- Upper of two parallel plates that form a spraying drone's centre frame, 67 mm apart between mid-planes. 1,000 a year.
- Datum: centre of the battery bay; x across, y to the tail.
- Four arm roots, 33° off x, centred on (±197, ±184). Each has two 6 mm dowels 58 mm apart, square to the arm, and four M5 screws on 32 × 58 mm.
- Four leg braces at (±141, ±138), each with four M5 on 42 × 15 mm.
- Four spars, M4 at (±83.7, ±50) and (±50, ±133.7).
- A 140 × 240 mm battery drops through. Its four barbs, at y = ±90, reach x = ±73 and catch underneath.
- M4 screws behind the bay: battery socket (±24, 145), fuse (22, 180 and 212), contactor (30, 252 and 284), shunt (-30, 234 and 266). Leads pass down to boards below.
- Load: 500 N of lift on each arm, 633 mm beyond its dowels.
- Damp, with spray mist.

The arms set the plate. Each lifts with 500 N at 633 mm, and over 67 mm between the plates that becomes 4.7 kN in this one. Two dowels share it. In 3 mm sheet each bears on 6 × 1.8 mm, past its 1.2 mm chamfer, which gives 219 MPa, still under the 276 MPa at which 6061-T6 yields.

A flat part with 56 round holes suits the laser. Only the eight dowel holes are reamed, 6.05 mm, in a jig, and they are masked when the plate is anodised. The screws have clearance holes of 5.5 and 4.5 mm, so the dowels alone locate the arms.

The bay is cut to 142 × 242 mm. That leaves the pack 1 mm a side, and 2 mm of plate over each barb.

The outline runs out in a shoulder round each arm root and back to a tail that carries the electrics. Of six windows with 6 mm corners, the front two and the small one beside the tail pass the leads; the other three lighten the plate.

The part in CadQuery (millimetres):

```python
"""Top plate."""

import math
import cadquery as cq

CLEAR = {4: 4.5, 5: 5.5}  # ISO 273 clearance holes
POD_X, POD_Y, ARM_Z = 728, 529, 674  # rotor axes, and the height of the arms
ARM_ANGLE = 33  # off the x axis
ARM_REACH = 595  # from the port in the body to the rotor axis
CORNERS = [(1, -1), (1, 1), (-1, 1), (-1, -1)]  # front right, rear right, rear left, front left
ROOT_START = -62
ROOT_SHOULDER = -14
ROOT_W = 72
ROOT_H = 64
ROOT_SCREWS = [(x, y) for x in (-54, -22) for y in (-29, 29)]
ROOT_DOWELS = [(-38, -29), (-38, 29)]
DOWEL_D = 6
LEG_Y = 138
SOCKET_XS = (120, 162)
BRACE_X = sum(SOCKET_XS) / 2
BRACE_SCREW_Y = 7.5
PLATE_T = 3
DECK_Z = ARM_Z - ROOT_H / 2
BAY_W, BAY_L = 142, 242
SPAR_HOLES = (-50, 50)
SPAR_HOLE_X = 9.5
GUIDE_T, GUIDE_PLAY = 4, 0.2  # slide pads on the spars hold the pack between them
BATTERY_W = 140
BATTERY_L = 240
SOCKET_Y = 138
SPARS = [(*(round(v * (size / 2 + GUIDE_T + GUIDE_PLAY), 1) for v in out), angle) for out, size, angle in (((1, 0), BATTERY_W, 0), ((0, 1), BATTERY_L, 90), ((-1, 0), BATTERY_W, 180), ((0, -1), BATTERY_L, 270))]
FUSE_AT = (22, 196)
CONTACTOR_AT = (30, 268)
SHUNT_AT = (-30, 250)
WAY_X = 104
FEED_WAY = (90, 192)


def slope(height, angle):
    return height * math.tan(math.radians(angle))


def both_sides(half):
    """An outline from its right half."""
    return [*half, *((-x, y) for x, y in reversed(half))]


def heading(sx, sy):
    return math.degrees(math.atan2(sy * slope(1, ARM_ANGLE), sx))


PODS = [cq.Location((sx * POD_X, sy * POD_Y, ARM_Z), (0, 0, 1), heading(sx, sy)) for sx, sy in CORNERS]
PORTS = [pod * cq.Location((-ARM_REACH, 0, 0)) for pod in PODS]  # where each arm enters the body; x runs out along the arm
SIDES = [cq.Location((0, 0, 0), (0, 0, 1), angle) for angle in (0, 180)]  # right and left; rear and front
BRACES = [side * cq.Location((BRACE_X, y, DECK_Z)) for side in SIDES for y in (-LEG_Y, LEG_Y)]
SPAR_PLACES = [cq.Location((x, y, ARM_Z), (0, 0, 1), angle) for x, y, angle in SPARS]


def spot(place, *point):
    """A point of a placed piece, in the product's frame."""
    return tuple(round(v, 3) for v in (place * cq.Location(point)).toTuple()[0])


ROOT_HOLES, DOWEL_HOLES = ([spot(port, x, y, 0)[:2] for port in PORTS for x, y in points] for points in (ROOT_SCREWS, ROOT_DOWELS))
SPAR_SCREWS = [spot(place, SPAR_HOLE_X, y, 0)[:2] for place in SPAR_PLACES for y in SPAR_HOLES]
BRACE_SCREWS = [(x - BRACE_X, s * BRACE_SCREW_Y) for x in SOCKET_XS for s in (-1, 1)]
BRACE_HOLES = [spot(brace, x, y, 0)[:2] for brace in BRACES for x, y in BRACE_SCREWS]
SOCKET_FEET = [(-24, 7), (24, 7)]
POWER_HOLES = [*((x, SOCKET_Y + y) for x, y in SOCKET_FEET), *((x, y + d) for x, y in (FUSE_AT, CONTACTOR_AT, SHUNT_AT) for d in (-16, 16))]


def shoulder(sy):
    """The corners of a plate round one arm root, on the right side."""
    port = PORTS[CORNERS.index((1, sy))]
    corners = [(ROOT_START - 12, -1), (ROOT_SHOULDER, -1), (ROOT_SHOULDER, 1), (ROOT_START, 1)]
    return [tuple(round(v, 1) for v in spot(port, x - 0.5, side * sy * (ROOT_W / 2 + 1), 0)[:2]) for x, side in corners][::sy]


def window(x, y, w, h, r):
    return cq.Workplane("XY").center(x, y).rect(w, h).extrude(PLATE_T).edges("|Z").fillet(r)


def plate(half, windows, holes):
    body = cq.Workplane("XY").polyline(both_sides(half)).close().extrude(PLATE_T).edges("|Z").fillet(4)
    body = body.cut(window(0, 0, BAY_W, BAY_L, 4))
    for x, y, w, h in windows:
        body = body.cut(window(x, y, w, h, 6))
    for points, d in holes:
        body = body.faces(">Z").workplane(origin=(0, 0, 0)).pushPoints(points).hole(d)
    return body


def make_top_plate():
    half = [(60, -200), *shoulder(-1), (178, -100), (178, 100), *shoulder(1), (100, 215), (72, 298)]
    windows = [(-24, 190, 44, 40), (*FEED_WAY, 16, 20), *((sx * (WAY_X + 20), sy * 100, 56, 44) for sx, sy in CORNERS)]
    holes = [
        (ROOT_HOLES + BRACE_HOLES, CLEAR[5]),
        (SPAR_SCREWS + POWER_HOLES, CLEAR[4]),
        (DOWEL_HOLES, DOWEL_D + 0.05),  # both plates are reamed in one jig
    ]
    return plate(half, windows, holes)


result = make_top_plate()
```
